This part holds the stop button, the main switch and the battery connector of a low robot base, beside the battery. Datum: the inner face and top edge of the left aluminium rail, whose upright is 34.9 mm high inside.

- Stop button: 16 mm panel hole, 29 mm head, 20 mm high, 23 mm deep below its panel. Its top must be at least 70 mm above the rail.
- Rocker switch: opening 19.2 × 12.9 mm, 17.1 mm deep.
- The connector stands upright on the inboard side, fixed by one M4 screw. Four leads, together up to 8 mm across, pass through to the switches.
- The battery lifts straight up. Its fuse comes within 13 mm of the rail's inner face, and the connector must fit ahead of it.
- Outboard room: 69 mm from the same face.
- A hand strikes the button with 100 N. Switch terminals must be shielded from the side.
- Indoor use; ten a year.

With 13 mm free inboard and 69 mm outboard, the switches have to sit outside the rail. The bracket therefore rises from the rail's inner face and folds outward into a shelf 57 mm above its top edge, which puts the button's top at 77 mm.

It is 2.5 mm 5052-H32, laser-cut, folded twice and tumbled. The outer skirt is folded first, then the leg. The skirt hangs 28 mm, 5 mm lower than the button's terminals. The shelf is 47.5 × 72 mm, with the two switches 36 mm apart.

The leg overlaps the rail by 20 mm for welding. It has an 11 mm hole for a cable grommet and a 5.4 mm hole for a clinch nut, since 2.5 mm of sheet gives an M4 screw fewer than four turns.

A 100 N blow, 26 mm from the leg's middle, bends it most at the grommet hole: 2,625 / (61 × 2.5² / 6) = 41 MPa, below the 65 MPa of fully annealed sheet.

The part in build123d (millimetres):

```python
"""Switch bracket. x = 0 is the rail's inner face and z = 0 the shelf's top, 57 mm above the rail's top edge; x runs inboard, y forward."""

from build123d import *

CLINCH_HOLE_D = 5.4
PANEL_HOLE_D, SWITCH_HOLE = 16.2, (19.2, 12.9)  # 16 mm panel parts and a 21 x 15 rocker
SHELF_W = 45
SHELF_L = 72
SKIRT_H = 28
BRACKET_T, BRACKET_H = 2.5, 77
STOP_AT = (-25, 18)
SWITCH_AT = (-25, -18)
GROMMET_AT = (-18, -41)
GROMMET_HOLE_D = 11
SOCKET_AT = (26, -6)
SOCKET_L = 24.6
WING_OUT = 13
WING_AT = (SOCKET_AT[0] - WING_OUT, SOCKET_AT[1] - SOCKET_L / 2)


def bracket_leg():
    """The flat of the switch bracket's leg below its bend, in y and z."""
    with BuildSketch(mode=Mode.PRIVATE) as leg:
        with Locations((0, -BRACKET_H)):
            Rectangle(SHELF_L, BRACKET_H - 2 * BRACKET_T, align=(Align.CENTER, Align.MIN))
        fillet(leg.vertices().group_by(Axis.Y)[0], BRACKET_T)
        for at, d in ((GROMMET_AT, GROMMET_HOLE_D), (WING_AT, CLINCH_HOLE_D)):
            with Locations(at):
                Circle(d / 2, mode=Mode.SUBTRACT)
    return leg.sketch


def shelf_holes():
    with BuildSketch(mode=Mode.PRIVATE) as holes:
        with Locations(STOP_AT):
            Circle(PANEL_HOLE_D / 2)
        with Locations(SWITCH_AT):
            Rectangle(*SWITCH_HOLE)
    return holes.sketch


with BuildPart() as part:
    with BuildSketch(Plane.XZ):
        with Locations(((BRACKET_T - SHELF_W) / 2, -SKIRT_H)):
            RectangleRounded(SHELF_W + BRACKET_T, 2 * SKIRT_H, 2 * BRACKET_T)
            RectangleRounded(SHELF_W - BRACKET_T, 2 * (SKIRT_H - BRACKET_T), BRACKET_T, mode=Mode.SUBTRACT)
            Rectangle(2 * SHELF_W, SKIRT_H, align=(Align.CENTER, Align.MAX), mode=Mode.SUBTRACT)
        with Locations((0, -2 * BRACKET_T)):
            Rectangle(SHELF_W, SKIRT_H, align=(Align.CENTER, Align.MAX), mode=Mode.SUBTRACT)
    extrude(amount=SHELF_L / 2, both=True)
    with BuildSketch(Plane.YZ):
        add(bracket_leg())
    extrude(amount=BRACKET_T)
    extrude(shelf_holes(), amount=BRACKET_T, dir=(0, 0, -1), mode=Mode.SUBTRACT)

result = part.part
```
